This housing turns on a robot's vertical axis and carries the arm between two cheeks. Datum: that axis, at the joint with the oil pan below; x forward, y left, z up, mm.

Upright gear train: wheel on the axis; pinion shafts at x -130.4, y -34.9 and x -234.8, y -24.1, in 56 and 46 bushes from z 63; motor at x -222, y 62, pilot 80, seated at z 86, shifted 0.25 to set its mesh. A 76 cable pipe enters on the axis.

Each cheek: arm shaft at x 100, z 405, its 140 x 25 bearing ending at y ±135; pinion shafts at x 76.6, z 272 and x 73.3, z 167; cover joint at y ±160. The arm is 184 wide.

Loads: 1,800 N·m peak; 28 kN on a buffer at x 159, y 48, z 179; 25 kN on a 32 post through the left cheek at x -20, z 293. Oil-filled; 1,500 a year.

Both arm shafts must share one axis, so both cheeks belong to one piece, and their bearing seats are bored in line. With cored gear rooms and 1,500 a year, that piece is a sand casting, in ductile iron for the stop loads.

The cheeks stand 190 mm apart, which leaves 3 mm on each side of the arm. Their floors are 13 mm thick and swell to 40 mm round the arm's bearings. Openings link the three gear rooms into one oil bath.

A saddle between the cheeks ties them together and gives the front buffer its seat, leaning 20° forward. The rear post gets a solid boss, at least 65 mm across, through the cheek's full 65 mm, so its bending load has a long grip. The motor's pilot bore is 80.5 mm, which gives the shift that sets the mesh. Each cheek has a 25 mm lifting eye.

The part in build123d (millimetres):

```python
"""Gear housing. Here z counts from the floor, 210 mm below the joint with the oil pan."""

import math
from functools import cache
from build123d import *

def polar(r, angle, about=(0, 0)):
    return about[0] + r * math.cos(math.radians(angle)), about[1] + r * math.sin(math.radians(angle))


def circle_of(count, d, about=(0, 0), first=0):
    return [polar(d / 2, first + 360 * k / count, about) for k in range(count)]


def heading(a, b):
    return math.degrees(math.atan2(b[1] - a[1], b[0] - a[0]))


def apex(a, to_a, b, to_b):
    """The point at these distances from a and b, left of the line from a to b."""
    span = math.dist(a, b)
    return polar(to_a, heading(a, b) + math.degrees(math.acos((to_a**2 + span**2 - to_b**2) / (2 * to_a * span))), a)


def centres(stage):
    return stage[0] * (stage[1] + stage[2]) / 2


SHOULDER = (100, 615)  # axis 2: ahead of axis 1, above the floor
LOWER_ARM = 705
ELBOW_RISE = 135
HAND = 85
CENTRE = (0, 0)
TIGHT = 0.01
LEAD_IN = 0.5
DRAFT = 1.5
END_FLOAT = 0.3
CUP_THREAD, PIPE_THREAD = 9.73, 20.96  # G1/8 and G1/2, ISO 228
PITCH = {3: 0.5, 4: 0.7, 5: 0.8, 6: 1, 8: 1.25, 10: 1.5, 12: 1.75, 14: 1.5, 20: 1.5, CUP_THREAD: 0.907, PIPE_THREAD: 1.814}  # M14 and M20 are fine threads of ports
CLEAR = {3: 3.4, 4: 4.5, 5: 5.5, 6: 6.6, 8: 9, 10: 11, 12: 13.5}
FIRST, SECOND, FINAL = (1.5, 17, 99, 0), (2.5, 18, 66, 0), (3, 14, 76, 0.3)  # axes 1 to 3: 116 to 1
THINNING = {1: 0.04, 1.5: 0.05, 2.5: 0.06, 3: 0.07}
ECCENTRIC = 0.15
MOTOR_FLOAT = 0.5
BUSH, THROW = {"NJ205": 56, "6004": 46, "608": 25}, {"X": -35, "Y": 0, "Z": 90}  # outside diameter; where the thick side points in mid-range, by the shaft's direction
BALL = {"608": (8, 22, 7), "6002": (15, 32, 9), "6004": (20, 42, 12), "6005": (25, 47, 12), "3205": (25, 52, 20.6), "4206": (30, 62, 20),
        "61808": (40, 52, 7), "61816": (80, 100, 10), "61818": (90, 115, 13), "61820": (100, 125, 13)}
TAPER = {"32006": (30, 55, 17), "32010": (50, 80, 20), "32920": (100, 140, 25)}
ROLLER = {"NJ205": (25, 52, 15)}  # static rating 27 kN; a final pinion puts 12 kN on it at peak torque
NEEDLE = {"HK1210": (12, 16, 10), "HK1512": (15, 21, 12), "HK2216": (22, 28, 16)}
NEEDLE_PRESS = {"HK1210": 0.02, "HK1512": 0.02, "HK2216": 0.03}  # seats of drawn cups: N6 in steel, R6 in the aluminium wrist fork
BEARING = BALL | TAPER | ROLLER


def housed(size):
    return NEEDLE[size][1] - NEEDLE_PRESS[size] if size in NEEDLE else BEARING[size][1] - TIGHT  # M7 for solid rings


DECK = 138
SLEW_OUTER = circle_of(12, 270)
PAN_LIP = 142
SPLIT = 210
ROOF = 286
CHEEK_IN = 95
CHEEK_FLOOR = 108
CHEEK_OUT = 160
CHEEK_R = 165
CHEEK = [(*SHOULDER, CHEEK_R), (-56, SPLIT + 29, 25), (104, SPLIT + 34, 30)]
INNER_SEATS = 135
OUTER_SEATS = 198
MOTOR_FACE = 221
TRAIN_LIFT = 75  # the train of axis 1 stands upright, with its levels so much higher
MOTOR_1, MOTOR_2 = (-222, 62), (-12, 360)
SLOW_1, SLOW_2 = polar(centres(FINAL), 195), polar(centres(FINAL), -100, SHOULDER)  # second pinion shafts
FAST_1, FAST_2 = (apex(slow, centres(SECOND), motor, centres(FIRST)) for slow, motor in ((SLOW_1, MOTOR_1), (SLOW_2, MOTOR_2)))
MAIN_MOTOR = dict(body=108, long=170, pilot=80, nose=30, pcd=130, flange=12, shaft=24, socket=14, screw=8)
POD_SCREWS = [polar(100, a, SLOW_1) for a in (225, 262)] + [polar(91, a, FAST_1) for a in (150, 200, 250)] + [polar(69, a, MOTOR_1) for a in (62, 118)]
POD_DOWELS = [polar(99, 243, SLOW_1), (-142, 108)]
RIM_SCREWS = [polar(150, -40 + 36 * k, SHOULDER) for k in range(8)]
COVER_SCREWS = RIM_SCREWS + [polar(91, a, FAST_2) for a in (10, -45, -100)] + [(-53, 450)]
COVER_DOWELS = [polar(150, 86, SHOULDER), polar(91, -72, FAST_2)]
LIFT_EYE = (-36, 742)
PIPE_SCREWS = circle_of(3, 94, first=60)
SADDLE, SADDLE_BUFFERS = (157, 390), [(2, 48)]  # seat of the front buffer of axis 2; it stands on the left, since crank and rod sweep the right
SADDLE_SEAT = Pos(SADDLE[0], 0, SADDLE[1]) * Rot(0, 20, 0)
SHOULDER_BUFFER = (50, 60, 10, 20)  # across, high, its stud and that stud's length
HEEL = (-20, 503)
HEEL_SHANK = 32
MAST_SCREWS = [(70, 2), (70, 17)]
HOUSING_FIXTURE = (-94, 304)
ARM_HALF = 68
LEVER_OUT = 123
BARREL_END = 275
FORK_R = 65
SLOT_HALF = 32
TILT_HALF = 30
MARK = (3, 0.5)
ZERO_MARKS = {"Foot": [("Z", (0, -170), DECK - 4, 1)], "Oil pan": [("Y", (0, PAN_LIP + 7), -160.4, -1)],
              "Gear housing": [("Z", (SHOULDER[0], -CHEEK_FLOOR - 3), SHOULDER[1] + CHEEK_R - 1.3, 1)],
              "Lower arm": [("Y", (0, CHEEK_R + 8), -ARM_HALF, -1), ("Y", (40, LOWER_ARM - 62), -ARM_HALF, -1)],
              "Elbow housing": [("Y", (40, -34), 3 - LEVER_OUT, -1), ("Y", (BARREL_END - 22, ELBOW_RISE), -74.5, -1)],
              "Forearm tube": [("Y", (BARREL_END + 9, 0), -53.8, -1)], "Wrist fork": [("X", (-SLOT_HALF - 6, 0), FORK_R + 1, 1)],
              "Tilt housing": [("Y", (0, 70), -TILT_HALF, -1)], "Tool flange": [("Y", (0, HAND - 5), -31.5, -1)]}


def point(axis, spot, level):
    u, v = spot
    return Vector({"X": (level, u, v), "Y": (u, level, v), "Z": (u, v, level)}[axis])


def facing(axis, spot, level, way=1):
    return Plane(point(axis, spot, level), x_dir=point(axis, (1, 0), 0), z_dir=point(axis, CENTRE, way))


def belt(circles):
    """The face inside a belt laid anticlockwise round circles (u, v, radius); one of negative radius presses it in."""
    ways = [heading(p, q) - math.degrees(math.acos((p[2] - q[2]) / math.dist(p[:2], q[:2]))) for p, q in zip(circles, circles[1:] + circles[:1])]
    edges = []
    for p, q, on, off in zip(circles, circles[1:] + circles[:1], ways[-1:] + ways, ways):
        wrap = (off - on) % 360 - 360 * (p[2] < 0)
        edges.append(Edge.make_three_point_arc(*(polar(p[2], on + wrap * k / 2, p) for k in range(3))))
        edges.append(Edge.make_line(polar(p[2], off, p), polar(q[2], off, q)))
    return Face(Wire(edges))


def oblong(u0, u1, v0, v1, r):
    return [(u0 + r, v0 + r, r), (u1 - r, v0 + r, r), (u1 - r, v1 - r, r), (u0 + r, v1 - r, r)]


def square(at, side, r):
    return oblong(at[0] - side / 2, at[0] + side / 2, at[1] - side / 2, at[1] + side / 2, r)


def pad(axis, circles, a, b, draft=DRAFT, edge=0, mode=Mode.ADD):
    """A drafted extrusion of a belt's outline, with its far edge rounded."""
    plane = facing(axis, CENTRE, a, b - a)
    if plane.y_dir.dot(point(axis, (0, 1), 0)) < 0:
        circles = [(u, -v, r) for u, v, r in reversed(circles)]
    outline = belt(circles) if len(circles) > 1 else Face(Wire.make_circle(circles[0][2], Plane(circles[0][:2] + (0,))))
    solid = Solid.extrude_taper(outline, (0, 0, abs(b - a)), draft) if draft else Solid.extrude(outline, (0, 0, abs(b - a)))
    if edge:
        solid = solid.fillet(edge, solid.faces().sort_by(Axis.Z)[-1].edges())
    add(plane * solid, mode=mode)


def boss(axis, spots, d, a, b, mode=Mode.ADD):
    add([Solid.make_cylinder(d / 2, abs(b - a), facing(axis, spot, a, b - a)) for spot in spots], mode=mode)


def bore(axis, spots, d, a, b, lead=0):
    """A hole, with a lead-in chamfer at its mouth if it is a seat."""
    boss(axis, spots, d, a, b, Mode.SUBTRACT)
    if lead:
        add([Solid.make_cone(d / 2 + lead, d / 2, lead, facing(axis, spot, a, b - a)) for spot in spots], mode=Mode.SUBTRACT)


def seat(axis, spots, d, a, b):
    bore(axis, spots, d, a, b, LEAD_IN)


def tapped(axis, spots, d, a, b):
    """A blind thread; the tap drill goes three pitches further."""
    bore(axis, spots, d, a, b)
    bore(axis, spots, d - PITCH[d], a, b + math.copysign(3 * PITCH[d], b - a))


def passage(axis, spot, d, a, b):
    """A drilled hole that ends in the drill's point."""
    spun([(0, 0), (d / 2, 0), (d / 2, abs(b - a)), (0, abs(b - a) + 0.3 * d)], facing(axis, spot, a, b - a), Mode.SUBTRACT)


def bush_seat(axis, at, size, a, b):
    seat(axis, [polar(ECCENTRIC, THROW[axis], at)], BUSH[size], a, b)


def zero_marks(piece):
    for axis, spot, level, out in ZERO_MARKS[piece]:
        passage(axis, spot, MARK[0], level + out, level - out * MARK[1])


def spun(profile, plane=Plane.XY, mode=Mode.ADD):
    """Revolves corners (radius, level) about the plane's normal; a third number rounds that corner."""
    with BuildSketch(Plane.XZ) as section:
        Polygon(*[p[:2] for p in profile], align=None)
        for r, z, size in (p for p in profile if len(p) == 3):
            fillet(section.vertices().sort_by_distance((r, z, 0))[0], size)
    add(plane * Solid.revolve(section.sketch.face(), 360, Axis.Z), mode=mode)


def wheel(stage):
    return stage[0], stage[2], -stage[3], THINNING[stage[0]]


def tip(gear):
    return gear[0] * (gear[1] + 2 + 2 * gear[2])


def pod_outline(grow=0):
    return [(*MOTOR_1, 82 + grow), (*FAST_1, 103 + grow), (*SLOW_1, 112 + grow), (-60, 70, 70 + grow)]


SHORT_SLEW = [at for at in SLEW_OUTER if math.dist(at, SLOW_1) < 90]  # these lie under the gears, and end in the pan
LONG_SLEW = [at for at in SLEW_OUTER if at not in SHORT_SLEW]


def gear_rooms(axis, slow, fast, motor, a, b):
    for at, d in ((slow, tip(wheel(SECOND)) + 8), (fast, tip(wheel(FIRST)) + 8.5), (motor, 88)):
        boss(axis, [at], d, a, b)


@cache
def gear_housing_body():
    top = MOTOR_FACE + TRAIN_LIFT
    with BuildPart() as body:
        pad("Z", [(*CENTRE, 157)], SPLIT, ROOF, edge=8)
        pad("Z", pod_outline(), SPLIT, ROOF - 2, 3, 10)
        pad("Z", square(MOTOR_1, 120, 16), ROOF - 20, top)
        for at, r in ((SLOW_1, 38), (FAST_1, 31)):
            pad("Z", [(*at, r)], ROOF - 4, top - 1, 8, 3)
        pad("Z", [(*CENTRE, 58), (66, 4, 32)], ROOF - 4, top, 8)
        for side in (1, -1):
            pad("Y", CHEEK, side * CHEEK_OUT, side * CHEEK_IN, edge=12)
            pad("Y", [(*LIFT_EYE, 25), (-36, 615, 25), (95, 750, 25)], side * (CHEEK_OUT - 2), side * (CHEEK_OUT - 22), edge=4)
        pad("Y", [(134, 268, 9), (SADDLE[0] + 20, SADDLE[1] - 4, 8), (SADDLE[0] - 14, SADDLE[1] + 8, 8), (SADDLE[0] - 17, SADDLE[1] - 12, 8), (SADDLE[0] - 38, SADDLE[1] - 43, -22)], -CHEEK_IN - 13, CHEEK_IN + 13, 0)
        pad("Y", [(*HOUSING_FIXTURE, 12), (HOUSING_FIXTURE[0], ROOF - 6, 15)], -76, -62, 0)
        with Locations(SADDLE_SEAT):
            Box(70, 2 * CHEEK_IN - 20, 30, align=(Align.CENTER, Align.CENTER, Align.MIN), mode=Mode.SUBTRACT)
    return body.part


@cache
def gear_housing_room():  # three linked oil compartments
    with BuildPart() as room:
        boss("Z", [CENTRE], tip(wheel(FINAL)) + 10, SPLIT - 8, OUTER_SEATS + TRAIN_LIFT)
        gear_rooms("Z", SLOW_1, FAST_1, MOTOR_1, SPLIT - 8, OUTER_SEATS + TRAIN_LIFT)
        for side in (1, -1):
            boss("Y", [SHOULDER], 276, side * CHEEK_FLOOR, side * (CHEEK_OUT + 8))
            gear_rooms("Y", SLOW_2, FAST_2, MOTOR_2, side * CHEEK_FLOOR, side * (CHEEK_OUT + 8))
            for at, r in ((SHOULDER, 84), (SLOW_2, 38), (FAST_2, 33)):
                pad("Y", [(*at, r)], side * CHEEK_FLOOR, side * INNER_SEATS, 5, mode=Mode.SUBTRACT)
            boss("Y", [SHOULDER], 108, side * (CHEEK_IN - 5), side * CHEEK_OUT)
            pad("X", sorted([(side * 104, 258, 11), (side * 122, 318, 11)]), 22, 52, 0)
        pad("Y", [(*HEEL, HEEL_SHANK + 2)], CHEEK_FLOOR - 1, CHEEK_OUT + 9, mode=Mode.SUBTRACT)
    return room.part


def shaft_seats(axis, slow, fast, level, way, play=0):
    """Seats for one bearing of each pinion shaft with its bush, relieved behind the inner ring."""
    for at, size, deeper, relief in ((slow, "NJ205", 0, 44), (fast, "6004", play, 35)):
        bush_seat(axis, at, size, level, level + way * (BEARING[size][2] + deeper))
        bore(axis, [at], relief, level, level + way * (BEARING[size][2] + 1))


@cache
def make_gear_housing():
    top = MOTOR_FACE + TRAIN_LIFT
    with BuildPart() as housing:
        add(gear_housing_body())
        add(gear_housing_room(), mode=Mode.SUBTRACT)
        shaft_seats("Z", SLOW_1, FAST_1, OUTER_SEATS + TRAIN_LIFT, 1, END_FLOAT)
        tapped("Z", LONG_SLEW, 10, SPLIT, SPLIT + 24)
        tapped("Z", POD_SCREWS, 8, SPLIT, SPLIT + 16)
        bore("Z", POD_DOWELS, 8, SPLIT, ROOF)
        seat("Z", [MOTOR_1], MAIN_MOTOR["pilot"] + MOTOR_FLOAT, top, ROOF - 20)
        seat("Z", [CENTRE], 76, top, ROOF - 20)
        tapped("Z", circle_of(4, MAIN_MOTOR["pcd"], MOTOR_1, 45), 8, top, top - 15)
        tapped("Z", PIPE_SCREWS + MAST_SCREWS, 6, top, top - 12)
        for side in (1, -1):
            seat("Y", [SHOULDER], housed("32920"), side * INNER_SEATS, side * (INNER_SEATS - TAPER["32920"][2]))
            bore("Y", [SHOULDER], 120, side * INNER_SEATS, side * (CHEEK_IN + 2))  # lip seal
            shaft_seats("Y", SLOW_2, FAST_2, side * INNER_SEATS, -side)
            tapped("Y", COVER_SCREWS, 8, side * CHEEK_OUT, side * (CHEEK_OUT - 18))
            bore("Y", COVER_DOWELS, 8, side * CHEEK_OUT, side * (CHEEK_OUT - 10))
            bore("Y", [LIFT_EYE], 25, side * CHEEK_OUT, side * (CHEEK_OUT - 24))
        bore("Y", [HOUSING_FIXTURE], CLEAR[6], -CHEEK_IN, CHEEK_IN)
        with Locations(SADDLE_SEAT):
            tapped("Z", SADDLE_BUFFERS, SHOULDER_BUFFER[2], 0, -SHOULDER_BUFFER[3] - 2)
        bore("Y", [HEEL], HEEL_SHANK, CHEEK_OUT, CHEEK_IN)
        zero_marks("Gear housing")
    return housing.part


result = make_gear_housing()
```
